This is the inboard half of a drone's arm, between the hub and a folding hinge. Measure from its hub end.

A root sleeve with a 30.1 mm bore covers 0 to 62 mm; vertical M4 bolts cross it at 19 and 44. A hinge sleeve, also bored 30.1, starts at 167 and has its shoulder at 207, where a 1 mm liner flange must be trapped. Its M3 peg screws point inward from above, below and both sides at 175 and 195, and reach 1.05 mm inside the bore.

A cable with a 15.6 x 8.3 mm plug is drawn through. The rotor lifts with up to 120 N at 581 mm. The arm is outdoors in rain, and must be light and cheap. We need 600 a year.

The sleeves settle 30 mm outside, which leaves 0.05 mm all round for adhesive. The length is 206 mm, so the end traps the liner's flange against the shoulder.

Wall and material are free. The worst place is the outer M4 bolt, whose hole cuts the top and bottom of the tube: 120 N x 537 mm = 64 N m. With a 1 mm wall and a 4.2 mm hole that is 124 MPa, even if the sleeve gives no help. 7075-T6 yields near 500. A 2 mm wall would add 49 g to a 53 g tube for no need. The 28 mm bore passes the plug easily.

Peg holes are 3.2 mm, through both walls in two directions. The pegs end flush with the bore and cannot cut the cable. Drawn tube only needs sawing, drilling in a jig and anodising.

The part in CadQuery (millimetres):

```python
"""Inner tube."""

import cadquery as cq

TUBE_D = 30
TUBE_WALL = 1
WELL_R = 70
ARM_BOLTS = (88, 113)
SLEEVE_START = WELL_R - 1
PIVOT_R = 288
LINER_FLANGE = 1
FORK_SEAT = -12
PEGS_X = (-44, -24)
INNER_TUBE = (TUBE_D, TUBE_WALL, PIVOT_R + FORK_SEAT - LINER_FLANGE - SLEEVE_START,
              [(r - SLEEVE_START, 4.2, 0) for r in ARM_BOLTS] + [(PIVOT_R + x - SLEEVE_START, 3.2, a) for x in PEGS_X for a in (0, 90)])


def drilled_tube(d, wall, length, holes):
    tube = cq.Workplane("XY").circle(d / 2).circle(d / 2 - wall).extrude(length)
    for z, size, angle in holes:
        drill = (
            cq.Workplane("YZ", origin=(0, 0, z))
            .circle(size / 2)
            .extrude(d, both=True)
            .rotate((0, 0, 0), (0, 0, 1), angle)
        )
        tube = tube.cut(drill)
    return tube


result = drilled_tube(*INNER_TUBE)
```
